This is the stiff lever hidden in a soft prosthetic foot. It carries the wearer's load from ball and heel to a metal ankle plate. Distances run from the middle of the plate's bolt slot, heights from the floor.

- The plate's beam reaches 44 mm ahead and 35 mm behind, is 30 mm wide, and has its underside at height 38 mm. Hold it without play. Its toothed head, 42 x 26.5 mm, and its slot stay clear.
- A 25 mm washer under the plate moves 8.3 mm each way and is fitted from below.
- Loads: 1,500 N upward 112 mm ahead; 1,500 N from the floor 117 mm ahead at push-off, with the heel raised 20°; 1,500 N 40 mm behind; 1,000 N 112 mm ahead and 15 mm off centre. Two million steps, moist.
- Room: 135 mm ahead to 55 mm behind, 60 mm wide, heights 8 to 59 mm. Belting 2 mm thick is glued under the toe end, at heights 6 to 8 mm. Leave 28 mm for a cushion above the heel's sole, which is at height 10 mm, 40 mm behind.
- Soft elastomer is cast round it.
- Low mass and cost; 3,000 a year.

The ball load makes 168 N m at the slot, and push-off about 140. A plain nylon bar 50 mm wide would need 24 mm of thickness at 35 MPa, too thick to mould soundly. I use a girder in PA6-GF30, injected round the plate so that no screws or fitting play remain.

The upper chord is a 29 mm wide arm. The lower one is 6 mm thick beside the bolt passage and 47 mm wide at the toe blade, which steadies the off-centre load. Halfway along the arm, 78 N m over 26 mm between chords gives 3 kN, or 17 MPa on the lower chord's 173 mm². The arm slopes at 21° and has only 106 mm², so it is pressed at 30 MPa there. Just ahead of the plate's beam, 98 N m over 29 mm brings it to 34 MPa, leaving out the web's help. That is barely under 35 MPa, so nothing may be pared off the arm.

A 2.6 mm web and four slanting ribs join the chords and stiffen the arm against twist. The washer's passage is 43 x 26 mm inside a 3.7 mm wall. The chord's edges are rounded to 1.5 mm so they don't cut the elastomer, and the tip turns up 25°. The rear of the lower chord rises to leave 31.5 mm for the heel cushion.

The model, in build123d:

```python
"""Keel.

x runs from the middle of the slot toward the heel, so what lies ahead is negative. Sizes in z are heights from the floor,
but the finished piece is set 53.5 mm lower, with its origin in the plate.
"""

import functools
import math
from build123d import *

PLATE_L, PLATE_W, PLATE_R, PLATE_Z = 42, 26.5, 12, 53.5
SLOT_L, SLOT_W = 25, 10.5  # passes an ISO 4762 M10 bolt, over three teeth each way
SEAT_Z, SEAT_R = 59, 100  # the hollow cylinder through the crests
AXIS_Z = SEAT_Z + SEAT_R
TOOTH_PITCH, TOOTH_DEPTH, TOOTH_LAND, TOOTH_ROOT_R, TEETH = 2.3, 1, 0.3, 0.2, 19
RELIEVED_TEETH, RELIEF = 11, 0.2
BEAM_W = 30
BEAM_PLAN = [(35, 6.5, 5), (12.5, BEAM_W / 2, 20), (-14, BEAM_W / 2, 20), (-28, 9.5, 20), (-44, 7.5, 4.5)]  # x, half width, corner radius
BEAM_TOP, BEAM_TOP_R = [(35, PLATE_Z), (-26, PLATE_Z), (-44, 47.2)], 15
BEAM_UNDER, BEAM_UNDER_R = [(35, 41.7), (27.5, 41.4), (17, 37), (-17, 37), (-27.5, 41), (-44, 40)], (20, 15, 15, 20)
BEAM_EDGES, HEAD_ROOT_R = (3, 2), 2.5  # radii of its upper and lower edges, and under the head
FORGE_Z, FORGE_DRAFT = 44, 3  # where the dies part
HEAD_FOOT, HEAD_Z, HEAD_STOCK, HEAD_EDGE = 47, 56.5, 2, 1.5  # the head as forged, with stock over the crests
FLANK_STOCK, FLANK_Z, FLANK_R = 1, 54, 2.3  # its flank is milled down to there, and runs out in a radius inside the keel
WASHER_D, WASHER_R = 25, 121  # the ankle's saddle washer, and its seat about the teeth's axis, square to the bolt at every setting
LINING_L, LINING_W, LINING_T, LINING_Z = 28, 11, 1.2, 41  # the bolt swings further here than at the teeth
WELL_L, WELL_W, WELL_R = LINING_L + 2 * LINING_T, LINING_W + 2 * LINING_T, 0.76  # the lining's room
KEY_Z, KEY_D, KEY_SINK = 47, 5, 8
TO_KEEL = Pos(Z=-PLATE_Z)  # as a piece it has its origin in the plate, toward which it shrinks in the mould
TAIL_X, KNEE_X, DECK_Z, ARM_SLOPE = 45.5, -23.5, 58.5, 21
ARM_END_X, TIP_X, NOSE_Z = -82, -122, 17  # the arm runs on into the instep, and falls to the tip
ARM_END_Z = DECK_Z - (KNEE_X - ARM_END_X) * math.tan(math.radians(ARM_SLOPE))
CROWN_R, KNEE_R, BEVEL_W, BEVEL_H = 60, (10, 60), 2.5, 1
LAND_W, LAND_H = 2.5, 0.3  # a raised land round the plate
SEAMS = [(38, PLATE_L / 2 - 1, 1.6, 0.4), (KNEE_X - 1, -72, 0.6, 0.2)]  # on tail and arm: from x to x, width, height
DECK_TOP = [(TAIL_X, DECK_Z), (KNEE_X, DECK_Z), (ARM_END_X, ARM_END_Z), (TIP_X, NOSE_Z - 2)]
DECK_UNDER = [(TAIL_X, 54), (15, 52), (-10, 52), (KNEE_X - 2, 53), (ARM_END_X + 1, ARM_END_Z - 4.4), (TIP_X, NOSE_Z - 3)]
DECK_PLAN = [(TAIL_X, 9.5, 3), (25, 15, 40), (12, 19.5, 25), (-16.5, 19.5, 14), (-26, 14.5, 10), (TIP_X - 15, 14.5, 2)]  # x, half width, corner radius
HEEL_PLATE, BELLY_Z = (TAIL_X, 44.3), 21  # the chord's rear end, and its underside at the bolt
BLADE_X, BLADE_Z, UPTURN_X, UPTURN = -93, 8, -112, 25  # the flat under the ball, and its upturned tip
BELLY = [HEEL_PLATE, (0, BELLY_Z), (BLADE_X, BLADE_Z), (UPTURN_X, BLADE_Z), (TIP_X, BLADE_Z + (UPTURN_X - TIP_X) * math.tan(math.radians(UPTURN)))]
CHORD_TOP = [(HEEL_PLATE[0], 49.2), (0, 27), (-30, 22.7), (-88, 12.8), (UPTURN_X, 12.1), (TIP_X, NOSE_Z + 0.5)]  # thickest beside the bolt's passage
BELLY_R, CHORD_R, CHORD_EDGE = (50, 40, 15), (30, 100, 40, 10), 1.5
CHORD_PLAN = [(HEEL_PLATE[0], 17, 8), (8, 23, 50), (-22, 26, 60), (-64, 19, 80), (-92, 23.5, 40), (TIP_X, 23.5, 8)]
CHANNELS = [(-10, -88, 24, 1.2), (30, 11, 30, 1.9)]  # thin the chord where web, ribs and wall stand on it: from x to x, width, depth
CHANNEL_R = 9
GIRDER_TOP = [(TAIL_X, 54.5), (KNEE_X - 4, 54.5), (ARM_END_X, ARM_END_Z - 0.8), (TIP_X, NOSE_Z)]
GIRDER_PLAN = [(38, 8.6, 4), (12.5, 18.1, 20), (-14.5, 18.1, 20), (-28, 13.2, 20), (-45, 11, 20), (-66, 12, 6), (-77, 18.5, 10), (-90, 21, 20), (TIP_X + 2, 21, 6)]
KNOTS = [(-42, 1.7), (-62, 1.8), (-77, 2), (-96.5, 1.1), (-110.5, 1.7)]  # in chord and deck by turns: x, depth
RIBS_T = [2.8, 2.4, 3.6, 2.3]
WEB_T, BAY_FLOOR_R, KEEL_DRAFT, RIB_DRAFT = 2.6, 0.6, 1, 0.5
BAYS_R = [1.8, 0.8, 0.8, 0.8, 1.1]  # their corners, from the root: small, lest lumps stand between them
BAY_ROOF = [(8, 33), (-13, 33), (-25, 36.8), (-43.5, 36.3), (-46.8, 39.5), (-46.8, 45.1), (ARM_END_X, ARM_END_Z - 4.4), (TIP_X, NOSE_Z - 3.2)]  # it dips under the plate's beam
BAY_ENDS, BAY_SILL = (4, -115), 0.2  # the bays end so far over the chord
PASSAGE_L, PASSAGE_W = WASHER_D + 18, WASHER_D + 1  # the washer's way, at all its settings
WASHER_SEAT_L, WASHER_SEAT_END_R = PASSAGE_L + 2, 9.5  # the plate's milled seat roofs all of that way, and runs out in a radius inside the keel
TUBE_WALL, TUBE_FOOT = 3.7, 1.3  # the keel's wall round that passage, and its flare onto the chord


def plan(corners, grown=0):
    """A keel outline from its half: x, half width and corner radius."""
    both = [*corners, *((x, -y, r) for x, y, r in corners[::-1])]
    with BuildSketch() as outline:
        with BuildLine():
            FilletPolyline(*((x, y) for x, y, _ in both), radius=[r for _, _, r in both], close=True)
        make_face()
        if grown:
            offset(amount=grown)
    return outline.sketch


def drafted(profile, half_width=25):
    """A sketch in the keel's middle plane, drawn to both sides with the keel's draft."""
    with BuildPart() as block:
        with BuildSketch(Plane.XZ):
            add(profile)
        extrude(amount=half_width, taper=KEEL_DRAFT)
        mirror(about=Plane.XZ)
    return block.part


def side_view(points, half_width=25):
    with BuildSketch() as profile:
        Polygon(*points, align=None)
    return drafted(profile.sketch, half_width)


def height_on(line, x):
    """z at x on a chain of straight lines that runs from heel to toe."""
    (x0, z0), (x1, z1) = next(pair for pair in zip(line, line[1:]) if pair[1][0] <= x or pair[1] == line[-1])
    return z0 + (z1 - z0) * (x - x0) / (x1 - x0)


def above_deck():
    """All that lies over the deck's underside."""
    back, top = TAIL_X + 3, DECK_Z + 5
    return side_view([(back, height_on(DECK_UNDER, back)), *DECK_UNDER[1:], (TIP_X, top), (back, top)])


def below(line, radii, lift=0):
    """The profile of all that lies under a chain of lines with round corners, lifted by so much."""
    back, front = line[0][0] + 25, line[-1][0] - 10
    points = [(x, height_on(line, x) + lift) for x in (back, *(x for x, _ in line[1:-1]), front)]
    with BuildSketch() as profile:
        with BuildLine():
            FilletPolyline(*points, radius=radii)
            Polyline(points[-1], (front, -20), (back, -20), points[0])
        make_face()
    return profile.sketch


def under_keel(lift=0):
    """All that lies below the keel's belly."""
    with BuildPart() as under:
        with BuildSketch(Plane.XZ):
            add(below(BELLY, BELLY_R, lift))
        extrude(amount=50, both=True)
    return under.part


def bolt_way():
    """The passage for bolt, washer and key, from the sole up into the plate's beam, and above it the inside of the lining."""
    with BuildPart() as way:
        with BuildSketch(Plane.XY.offset(LINING_Z)):
            SlotOverall(PASSAGE_L, PASSAGE_W)
        extrude(amount=-LINING_Z, taper=-RIB_DRAFT)
        with BuildSketch(Plane.XY.offset(LINING_Z)):
            SlotOverall(LINING_L, LINING_W)
        extrude(amount=PLATE_Z - LINING_Z, taper=RIB_DRAFT)
    return way.part


def over_teeth(top):
    """The profile of all that lies over the seat's teeth, up to a height."""
    corners = []
    for k in range(-(TEETH // 2) - 1, TEETH // 2 + 2):
        crest, root = (SEAT_R + RELIEF * (abs(place) < RELIEVED_TEETH / 2) for place in (k, k + 0.5))
        for run, radius in ((-TOOTH_LAND / 2, crest), (TOOTH_LAND / 2, crest), (TOOTH_PITCH / 2, root + TOOTH_DEPTH)):
            angle = (k * TOOTH_PITCH + run) / SEAT_R
            corners.append((radius * math.sin(angle), AXIS_Z - radius * math.cos(angle)))
    with BuildSketch() as profile:
        with BuildLine():
            FilletPolyline(*corners[:-1], radius=[0, TOOTH_ROOT_R, 0] * (TEETH + 1))
            Polyline(corners[-2], (corners[-2][0], top), (corners[0][0], top), corners[0])
        make_face()
    return profile.sketch


def shut_off(top):
    """What keeps the keel out of the plate's slot and teeth, up to a height."""
    roots = SEAT_Z - TOOTH_DEPTH - RELIEF - 0.2
    with BuildPart() as clear:
        with BuildSketch(Plane.XY.offset(PLATE_Z)):
            SlotOverall(SLOT_L + 2, SLOT_W + 2)
        extrude(amount=top - PLATE_Z)
        with BuildSketch(Plane.XY.offset(roots)):
            RectangleRounded(PLATE_L - 1, PLATE_W - 1, PLATE_R)
        extrude(amount=top - roots)
    return clear.part


def tube():
    """The outside of the keel's wall round the passage."""
    with BuildPart() as wall:
        with BuildSketch(Plane.XY.offset(PLATE_Z)):
            SlotOverall(PASSAGE_L + 2 * TUBE_WALL, PASSAGE_W + 2 * TUBE_WALL)
        extrude(amount=BLADE_Z - PLATE_Z)
    return wall.part


def tube_foot():
    """It leads the chord's pull into that wall without a notch."""
    back, front = (Vector(x, 0, z) for x, z in CHORD_TOP[1:3])
    with BuildPart() as foot:
        with BuildSketch(Plane(back, x_dir=back - front, z_dir=(back - front).cross(Vector(0, 1, 0))).offset(-1)):
            SlotOverall(*(size + 2 * (TUBE_WALL + TUBE_FOOT + 1) for size in (PASSAGE_L, PASSAGE_W)))
        extrude(amount=2 * TUBE_FOOT + 1, taper=40)
    return foot.part


def deck():
    """The keel's upper chord: tail, platform and arm, crowned across."""
    half = DECK_PLAN[2][1] + 1
    with BuildPart() as chord:
        with BuildLine(Plane.XZ) as spine:
            FilletPolyline((TAIL_X + 1, DECK_Z), *DECK_TOP[1:-1], (BAY_ENDS[1] - 1, height_on(DECK_TOP, BAY_ENDS[1] - 1)), radius=KNEE_R)
        with BuildSketch(Plane.YZ.offset(TAIL_X + 1)):
            with Locations((0, DECK_Z - CROWN_R)):
                Circle(CROWN_R)
            with Locations((0, DECK_Z)):
                Rectangle(2 * half, 16, mode=Mode.INTERSECT)
        sweep(path=spine.wire())
        extrude(plan(DECK_PLAN), amount=DECK_Z + 2, dir=(0, 0, 1), mode=Mode.INTERSECT)
        tail = chord.faces().sort_by(Axis.X)[-1]
        chamfer(tail.edges().sort_by(Axis.Z)[-1], BEVEL_H, BEVEL_W, reference=tail)  # runs on along both sides
        add(above_deck(), mode=Mode.INTERSECT)
        with BuildSketch():
            RectangleRounded(PLATE_L + 2 * LAND_W, PLATE_W + 2 * LAND_W, PLATE_R + LAND_W)
        add(extrude(amount=DECK_Z + 2, mode=Mode.PRIVATE) & (Pos(Z=LAND_H) * chord.part))
        # a bead along the middle, on which the mould parts
        for start, end, width, height in SEAMS:
            add(side_view([(x, height_on(DECK_TOP, x) + z) for x, z in ((start, height), (end, height), (end, -1), (start, -1))], width / 2))
    return chord.part


def lower_chord():
    """Heel plate, tie and toe blade, with round edges that don't cut the body."""
    with BuildPart() as chord:
        add(drafted(below(CHORD_TOP, CHORD_R)))
        extrude(plan(CHORD_PLAN), amount=DECK_Z, dir=(0, 0, 1), mode=Mode.INTERSECT)
        add(under_keel(), mode=Mode.SUBTRACT)
        rim = chord.faces().filter_by(lambda face: abs(face.normal_at().Z) < 0.01)
        fillet(rim.edges().filter_by(Axis.Z, reverse=True), CHORD_EDGE)
    return chord.part


def belly_channels():
    """They run with the stress, and have sloping sides."""
    with BuildPart() as channels:
        for *ends, width, depth in CHANNELS:
            back, front = (Vector(x, 0, height_on(BELLY, x)) for x in ends)
            mouth = Plane((back + front) / 2, x_dir=back - front, z_dir=(back - front).cross(Vector(0, 1, 0)))
            with BuildSketch(mouth.offset(-0.5)):
                RectangleRounded((back - front).length, width, CHANNEL_R)
            extrude(amount=depth + 0.5, taper=45)
    return channels.part


def rib_lines():
    """The middle of each slanting rib; they zigzag between knots inside the chord and inside the deck."""
    knots = [(x, height_on(BAY_ROOF, x) + depth if k % 2 else height_on(CHORD_TOP, x) + BAY_SILL - depth) for k, (x, depth) in enumerate(KNOTS)]
    return list(zip(knots, knots[1:]))


def bays():
    """The outlines of the hollows between the two chords and the ribs."""
    sill = [(x, z + BAY_SILL) for x, z in CHORD_TOP]
    back, front = BAY_ENDS
    with BuildSketch() as hollows:
        Polygon(*BAY_ROOF, *sill[-2:0:-1], align=None)
        Polygon((back, 0), (back, DECK_Z), (front, DECK_Z), (front, 0), align=None, mode=Mode.INTERSECT)
        for line, thick in zip(rib_lines(), RIBS_T):
            SlotArc(Edge.make_line(*line), thick, mode=Mode.SUBTRACT)
    with BuildSketch() as rounded:
        for bay, radius in zip(hollows.faces().sort_by(Axis.X, reverse=True), BAYS_R):
            add(offset(offset(bay, -radius, mode=Mode.PRIVATE), radius, mode=Mode.PRIVATE))
    return rounded.sketch


def girder():
    """The web, and the slanting ribs that keep the arm from twisting; both run out to the tip."""
    with BuildPart() as hollows:
        with BuildSketch(Plane.XZ.offset(WEB_T / 2)):
            add(bays())
        extrude(amount=25, taper=-RIB_DRAFT)
        fillet(hollows.edges().group_by(Axis.Y)[-1], BAY_FLOOR_R)
        mirror(about=Plane.XZ)
    with BuildPart() as beam:
        add(drafted(below(GIRDER_TOP, KNEE_R)))
        extrude(plan(GIRDER_PLAN), amount=DECK_Z, dir=(0, 0, 1), mode=Mode.INTERSECT)
        add(hollows.part, mode=Mode.SUBTRACT)
    return beam.part


@functools.cache
def plate_forging():
    """The plate before anything is cut from it."""
    with BuildPart() as forging:
        for side in (1, -1):
            with BuildSketch(Plane((0, 0, FORGE_Z), x_dir=(1, 0, 0), z_dir=(0, 0, side))):
                add(plan(BEAM_PLAN))
            extrude(amount=12, taper=FORGE_DRAFT)
        with BuildSketch(Plane.XZ):
            add(below(BEAM_TOP, BEAM_TOP_R))
            add(below(BEAM_UNDER, BEAM_UNDER_R), mode=Mode.SUBTRACT)
        extrude(amount=PLATE_W, both=True, mode=Mode.INTERSECT)
        for side, radius in zip((1, -1), BEAM_EDGES):
            flanks = forging.faces().filter_by(lambda face: 0 < face.normal_at().Z * side < 0.1)
            caps = forging.faces().filter_by(lambda face: face.normal_at().Z * side > 0.5)
            fillet(flanks.edges() & caps.edges(), radius)
        # the head, with stock round its flank where it leaves the keel
        with BuildSketch(Plane.XY.offset(HEAD_FOOT)):
            RectangleRounded(PLATE_L, PLATE_W, PLATE_R)
            offset(amount=FLANK_STOCK + (HEAD_Z - HEAD_FOOT) * math.tan(math.radians(FORGE_DRAFT)))
        extrude(amount=20, taper=FORGE_DRAFT)
        fillet(forging.edges(Select.NEW), HEAD_ROOT_R)
        with BuildSketch(Plane.XZ):
            with Locations((0, AXIS_Z)):
                Circle(SEAT_R - HEAD_STOCK)
        extrude(amount=PLATE_W, both=True, mode=Mode.SUBTRACT)
        fillet(forging.edges(Select.NEW), HEAD_EDGE)
    return forging.part


def round_head():
    """What is milled away round the plate's head."""
    with BuildPart() as ring:
        with BuildSketch(Plane.XY.offset(FLANK_Z)):
            Rectangle(2 * PLATE_L, 2 * PLATE_W)
            RectangleRounded(PLATE_L, PLATE_W, PLATE_R, mode=Mode.SUBTRACT)
        extrude(amount=PLATE_W)
        fillet(ring.faces().sort_by(Axis.Z)[0].inner_wires()[0].edges(), FLANK_R)
    return ring.part


@functools.cache
def make_serrated_plate():
    with BuildPart() as plate:
        add(plate_forging())
        # the head's flank is cut true to the slot: the keel's mould shuts off on it
        add(round_head(), mode=Mode.SUBTRACT)
        # teeth across a hollow seat: the ankle tilts as it is moved along them, which sets the heel height
        with BuildSketch(Plane.XZ):
            add(over_teeth(AXIS_Z))
        extrude(amount=PLATE_W, both=True, mode=Mode.SUBTRACT)
        # the washer's seat: the keel's mould shuts off on it too
        with BuildSketch(Plane.XZ):
            with BuildLine():
                seat = CenterArc((0, AXIS_Z), WASHER_R, -90, math.degrees(math.asin(WASHER_SEAT_L / 2 / WASHER_R)))
                run_out = JernArc(seat @ 1, seat % 1, WASHER_SEAT_END_R, -90)
                Polyline(run_out @ 1, (0, (run_out @ 1).Y), seat @ 0)
            make_face()
            mirror(about=Plane.YZ)
        extrude(amount=PLATE_W, both=True, mode=Mode.SUBTRACT)
        with BuildSketch(Plane.XY.offset(PLATE_Z)):
            SlotOverall(WELL_L, WELL_W)
        extrude(amount=-PLATE_Z, mode=Mode.SUBTRACT)
        fillet(plate.edges(Select.LAST).group_by(Axis.Z)[-1], WELL_R)
        with BuildSketch():
            SlotOverall(SLOT_L, SLOT_W)
        extrude(amount=AXIS_Z, mode=Mode.SUBTRACT)
        with Locations(*(Plane((0, side * BEAM_W / 2, KEY_Z), z_dir=(0, side, 0)) for side in (1, -1))):
            CounterSinkHole(KEY_D / 2, KEY_SINK / 2, BEAM_W / 2, counter_sink_angle=90)
    return plate.part


@functools.cache
def keel_form():
    """The keel's outside, before the plate takes its room."""
    with BuildPart() as form:
        add(deck())
        add(girder())
        add(tube())
        add(tube_foot())
        add(under_keel(), mode=Mode.SUBTRACT)
        add(lower_chord())
        add(belly_channels(), mode=Mode.SUBTRACT)
        add(bolt_way(), mode=Mode.SUBTRACT)
    return form.part


@functools.cache
def make_keel():
    with BuildPart() as keel:
        add(TO_KEEL * keel_form())
        # the plate is moulded in; its slot and teeth stay clear
        add(TO_KEEL * make_serrated_plate(), mode=Mode.SUBTRACT)
        add(TO_KEEL * shut_off(SEAT_Z + 3), mode=Mode.SUBTRACT)
    return keel.part


result = make_keel()
```
